Under each motor of a spraying drone hangs a nozzle. This part carries it and guards the last stretch of its hose.

Distances run down from the floor of the socket that holds the part.
- Socket: 18.2 mm bore, 20 mm deep, with an M3 screw from one side at 9 mm.
- Nozzle: 16 mm spigot, 15 mm long, pointing up; its shoulder is at 105 mm. The hose plugs into the spigot's top. The nozzle must come off for service.
- Hose: 8 mm outside. It comes from the arm's side, a quarter turn from the screw, slopes down at 50 degrees and meets the part at about 37 mm.
- Load: the nozzle's weight, about 45 g, and pulls on the hose.
- Constant spray.
- 1,800 a year.

Socket and spigot together describe a tube: 18 mm outside, 16 mm inside. So I saw 18 × 1 mm drawn tube in 6061-T6 to 105 mm and anodise it all over against the spray.

The hose enters through a slot on the arm's side, from 27 to 61 mm. It is 10 mm wide for the 8 mm hose, and 34 mm long because the hose arrives at a slope and has to bend downwards inside.

At the lower end, a 2 mm slit runs up 22 mm, past the 15 mm spigot. A small hose clamp can then draw the tube onto the nozzle and release it again. Between slit and slot, 22 mm of whole tube remains. A 3.2 mm hole at 9 mm lets the socket's screw pass the wall, which backs up the bond in the socket.

CAD program (FreeCAD, mm):

```python
"""Drop rod. z points up, and the socket's floor is at z = -55; the arm's side is -x, and the screw comes from -y."""

import FreeCAD as App
import Part
from FreeCAD import Vector

SNUG = {3: 3.2, 4: 4.2}
SLIT_W = 2
ROD_D, ROD_WALL, ROD_TOP, ROD_L = 18, 1, -55, 105
ROD_SCREW_Z = -64
ROD_SLOT_Z, ROD_SLOT_L, ROD_SLOT_W = -99, 34, 10
ROD_SLIT_L = 22  # lets the clamp draw the rod onto the nozzle


def make_tube(d, wall, length):
    outer = Part.makeCylinder(d / 2, length)
    return outer.cut(Part.makeCylinder(d / 2 - wall, length))


def make_slot(z, length, width):
    """An upright slot centred at z, cut from the axis out through the -x side."""
    r = width / 2
    top, bottom = z + length / 2 - r, z - length / 2 + r
    a, b = Vector(0, r, bottom), Vector(0, r, top)
    c, d = Vector(0, -r, top), Vector(0, -r, bottom)
    wire = Part.Wire([
        Part.LineSegment(a, b).toShape(),
        Part.Arc(b, Vector(0, 0, top + r), c).toShape(),
        Part.LineSegment(c, d).toShape(),
        Part.Arc(d, Vector(0, 0, bottom - r), a).toShape(),
    ])
    return Part.Face(wire).extrude(Vector(-ROD_D, 0, 0))


rod = make_tube(ROD_D, ROD_WALL, ROD_L)
rod.translate(Vector(0, 0, ROD_TOP - ROD_L))
rod = rod.cut(make_slot(ROD_SLOT_Z, ROD_SLOT_L, ROD_SLOT_W))
rod = rod.cut(make_slot(ROD_TOP - ROD_L, 2 * ROD_SLIT_L, SLIT_W))
rod = rod.cut(Part.makeCylinder(SNUG[3] / 2, ROD_D, Vector(0, 0, ROD_SCREW_Z), Vector(0, -1, 0)))

result = rod
Part.show(result)
```
